Three electrical units must be held on the floor of a boat's hull, where a little water may collect:
- a terminal strip, 96 × 25 mm, with screw feet 108 mm apart;
- a relay, 28 × 28 mm, with one foot 21 mm from its middle;
- a fuse holder, 36 × 26 mm, with feet 48 mm apart.

All feet are 3 mm thick and take 2.9 × 9.5 mm tapping screws. The floor is flat painted aluminium that must not be drilled; bonding is allowed. It is flat over at least 93 mm of width here. Along the hull there are 160 mm between the speed controller and the battery's tray. The loaded carrier goes in through a hatch opening of 288 × 100 mm.

The boat rolls and shakes, but the units weigh under 100 g together. We need 10 a year.

Bilge water decides the height. The units stand 7 mm above the hull floor, on ribs 2 mm thick and 22 mm long under both ends of each. They touch only the ribs and their screw bosses.

The base is a 2 mm plate of 124 × 68 mm, which bonds flat to the aluminium and passes the hatch with everything mounted. The terminal strip lies along one side, with relay and fuse holder in a row beside it. The plate has a window under each unit.

Five bosses of 8 mm take the tapping screws in 2.3 mm pilots. A 9.5 mm screw through a 3 mm foot reaches 6.5 mm deep, so it ends inside the 7 mm boss and never meets the hull.

PETG stands the damp, and the tray prints flat side down without supports. For ten a year no tool is worth making.

The part in build123d (millimetres):

```python
"""Power tray. Ribs under each unit's ends keep it out of the bilge water."""

from build123d import *

TRAY_HIGH = 7
POWER_TRAY, TERMINAL_AT, RELAY_AT, FUSE_AT = (124, 68), (0, 20), (-42, -18), (30, -18)
WAYS = 12
WAY_PITCH = 8
TERMINAL_FOOT = 54
RELAY, RELAY_TAB, FUSE_HOLDER, FUSE_FOOT = (28, 28, 26), 21, (36, 26, 22), 24
PILOT = 2.3  # for 2.9 tapping screws
CUT, ON_BED = Mode.SUBTRACT, (Align.CENTER, Align.CENTER, Align.MIN)


def pad(sketch, z0, z1, mode=Mode.ADD, on=Plane.XY):
    """Extrudes a sketch from z0 to z1 above a plane."""
    extrude(on.offset(z0) * sketch, amount=z1 - z0, dir=on.z_dir, mode=mode)


def block(length, width, z0, z1, at=(0, 0), corner=0, mode=Mode.ADD, on=Plane.XY):
    with BuildSketch() as sketch, Locations(at):
        RectangleRounded(length, width, corner) if corner else Rectangle(length, width)
    pad(sketch.sketch, z0, z1, mode, on)


def boss(d, z0, z1, at=((0, 0),), mode=Mode.ADD, on=Plane.XY):
    with Locations(*[on.location * Pos(x, y, min(z0, z1)) for x, y in at]):
        Cylinder(d / 2, abs(z1 - z0), align=ON_BED, mode=mode)


def hole(d, z0, z1, at=((0, 0),), on=Plane.XY):
    boss(d, z0, z1, at, CUT, on)


TERMINAL_FEET, RELAY_FEET, FUSE_FEET = [(-TERMINAL_FOOT, 0), (TERMINAL_FOOT, 0)], [(RELAY_TAB, 0)], [(-FUSE_FOOT, 0), (FUSE_FOOT, 0)]
TRAY_SCREWS = [(at[0] + x, at[1] + y) for at, feet in ((TERMINAL_AT, TERMINAL_FEET), (RELAY_AT, RELAY_FEET), (FUSE_AT, FUSE_FEET)) for x, y in feet]

length, width = POWER_TRAY
with BuildPart() as tray:
    block(length, width, 0, 2, corner=4)
    boss(8, 0, TRAY_HIGH, TRAY_SCREWS)
    for (x, y), half in ((TERMINAL_AT, WAYS * WAY_PITCH / 2), (RELAY_AT, RELAY[0] / 2), (FUSE_AT, FUSE_HOLDER[0] / 2)):
        block(2 * half - 12, 12, 0, 2, (x, y), 4, CUT)
        for side in (-1, 1):
            block(2, 22, 0, TRAY_HIGH, (x + side * (half - 3), y))
    hole(PILOT, 0, TRAY_HIGH, TRAY_SCREWS)

result = tray.part
```
